Eight screw heads show round the end of a white robot forearm, and disinfectant collects in them. We want them covered by something a technician can take off and put back without tools.

The seat is a groove 76 across and 11.5 wide at the forearm's end. It holds eight countersunk M4 heads, sunk slightly below its surface. On one side the forearm continues at 79 across. On the other, 0.5 mm away, the next link, also 79 across, turns by 175° either way; nothing may creep toward it. The cover may stand up to 1 mm proud of the forearm. It carries no load, but it is wiped several times a day. 200 a year.

A closed elastic band needs no fastening: it is slipped on before the forearm is joined to the next link, rolls over the screws and aside again, and holds by its own stretch. White silicone stands the disinfectant and keeps its elasticity.

At 200 a year I don't want a mould. The band is cut from tube, 73 outside with a 1.5 wall, so its bore is 70. On the 76 seat it stretches by 8.6%: silicone of about 2.5 MPa then pulls with 3.9 N round the band, and presses on the seat with about 24 N in all. Wet, at a friction of 0.2, it takes nearly 5 N to slide it. Tube 79 outside with a 2.3 wall would be easier to roll off, but it would stretch by only 2% and press with 9 N, and less than 2 N would slide it.

It is cut 12 wide, and draws in to 11.5 on the seat to fill the groove. The forearm's shoulder supports one edge. Only the grip keeps the other from moving toward the turning link.

Stretched, it measures 78.9 across, so it lies flush with the forearm, and no edge stands up for a wiping cloth to catch. The 2.3 wall would stand some 0.75 proud, inside the 1 mm allowed. That would give a fingernail something to lift, but the cloth something to push, too: a stroke toward the next link could shift the band across the 0.5 mm gap, until it rubs there.

A wet cloth still drags on the flush band, at much the same friction as the seat's. But its pressure also holds the band down by as much, so the 5 N stay in hand. To roll the band aside, the technician pinches it up.

The part in build123d (millimetres):

```python
"""Seam band."""

from collections import namedtuple
from build123d import *

WRIST_SEAM = 51
Barrel = namedtuple("Barrel", "y z seam radius widest swell end full blend")
Link = namedtuple("Link", "rows middle barrels fan count draft", defaults=(0,))
FORE = Link(((-201, -39.5, 39.5, -39.5, 39.5, 2), (-184, -39.5, 39.5, -39.5, 39.5, 2), (-150, -38, 38, -38, 38, 2), (-100, -37, 36, -35, 35, 2.1), (-60, -36, 42, -31, 31, 2.4), (-32, -38, 50, -27, 27, 2.6)),
            0, (Barrel(0, 0, -WRIST_SEAM, 39.5, 10, 0, 71, 4.5, 30),), (-201, -70), 44)
BAND_WIDTH = 11.5  # of the groove
BAND_THICK = 1.5
BAND_STRETCH = 6  # the band is so much smaller across than its seat
BAND_DRAW = 0.5  # and draws in by so much in width when it is stretched
BAND_D = 2 * FORE.rows[0][2]

with BuildPart() as band:  # drawn free, as it is cut from the tube
    with BuildSketch():
        Circle((BAND_D - BAND_STRETCH) / 2)
        Circle((BAND_D - BAND_STRETCH) / 2 - BAND_THICK, mode=Mode.SUBTRACT)
    extrude(amount=BAND_WIDTH + BAND_DRAW)

result = band.part
```
